Heights are in mm along the shoulder axis of a toy robot, from the centre of the shoulder ball.

- Job: passes a slider's side-to-side motion to the arm, and lets go when a child forces the arm.
- Arm lever: round hub, 10 across, from −1.1 to 1.85, with nine V notches 15° apart, 0.5 deep and 1.1 wide. A wider collar starts at 1.85.
- Slider: top face at −1.25. Its fork, a slot 2.8 wide and 2.4 deep, lies 9 from the axis and moves ±4.15.
- Torque: must carry the arm's weight, 3 N mm, and quick starts; should let go near 30 N mm.
- After slipping it must click back into a notch, thousands of times.
- Room: inside a hollow ball of 14 radius.
- Indoors, no upkeep. The same piece should fit both shoulders.
- 200,000 a year.

Letting go and clicking back needs a spring and a tooth. A separate steel spring would be one more piece to fit, so the rocker carries its own: acetal is springy, slides well and moulds in one shot.

The body is 2.8 mm thick, which leaves 0.15 mm to the slider below and to the collar above. It fits round the hub with 0.08 mm a side.

A leaf 0.9 mm thick spans 19 mm across the top, on two slim legs. The tooth in its middle is drawn 0.15 mm too deep for its notch. The leaf's push takes up the 0.08 mm of play round the hub, so the tooth stays pressed in by 0.07 mm. To let it pass, the leaf must bend 0.42 mm in all. Even with the leaf's ends clamped, the strain is 12 × 0.42 × 0.9 / 19² = 1.3%, which acetal bears. The slip torque of about 30 N mm is an estimate to be tested.

A 2.6 mm pin, 9 mm from the axis, runs in the fork. The piece is symmetrical, so it fits either shoulder.

CAD program (FreeCAD, mm):

```python
"""Rocker. About the shoulder axis. Its pin runs in the slider's fork, and the tooth on its leaf lies in a notch of the lever's hub."""

import FreeCAD as App
import Part
from FreeCAD import Vector

LEAD = 0.3  # chamfer at the tip of the pin
ARM_LEVER = 9
LEVER_PIN = 2.6
SLIDER_A = (-3.65, -1.25)
ROCKER_A = (-1.1, 1.7)
HUB_D = 10
NOTCH_W = 1.1
NOTCH_DEPTH = 0.5
LEAF_L, LEAF_T, LEAF_PRELOAD = 19, 0.9, 0.15
Z = Vector(0, 0, 1)


def peg(root, way, length, d):
    """A dowel with a chamfered tip."""
    shank = Part.makeCylinder(d / 2, length - LEAD, root, way)
    tip = Part.makeCone(d / 2, d / 2 - LEAD, LEAD, root + way * (length - LEAD), way)
    return shank.fuse(tip)


def both_sides(half):
    return half + [(-u, v) for u, v in half[::-1] if u]


def prism(corners, z0, z1):
    """An upright body from (x, y) corners."""
    points = [Vector(x, y, z0) for x, y in corners + corners[:1]]
    return Part.Face(Part.makePolygon(points)).extrude(Z * (z1 - z0))


(a0, a1), r, end = ROCKER_A, HUB_D / 2, LEAF_L / 2
leaf, apex, flank = r + 0.2, r - NOTCH_DEPTH - LEAF_PRELOAD, NOTCH_W / 2 / NOTCH_DEPTH
tooth = both_sides([((leaf - apex) * flank, leaf), (0.15 * flank, apex + 0.15)])

rocker = prism(both_sides([(0.8, -ARM_LEVER - 1.9), (1.9, -ARM_LEVER - 0.8), (3.8, -5.6), (end + 0.9, -0.6), (end + 0.9, leaf + LEAF_T)]), a0, a1)
# the seam of the bore is turned into the window
bore = Part.makeCylinder(r + 0.08, a1 - a0, Vector(0, 0, a0)).rotated(Vector(0, 0, 0), Z, 90)
window = prism(both_sides([(r - 1, 1.6), (r + 1, 1.6), (end - 1.6, 0), (end, 0.4), (end, leaf)]), a0, a1)
corners = [e for e in window.Edges if e.BoundBox.ZLength > 1 and abs(abs(e.CenterOfMass.x) - end) < 0.01]
window = window.makeFillet(0.5, corners)
rocker = rocker.cut(bore).cut(window)
rocker = rocker.fuse(prism(tooth, a0, a1)).removeSplitter()
rocker = rocker.fuse(peg(Vector(0, -ARM_LEVER, a0), -Z, a0 - SLIDER_A[0] - 0.1, LEVER_PIN)).removeSplitter()

result = rocker
Part.show(result)
```
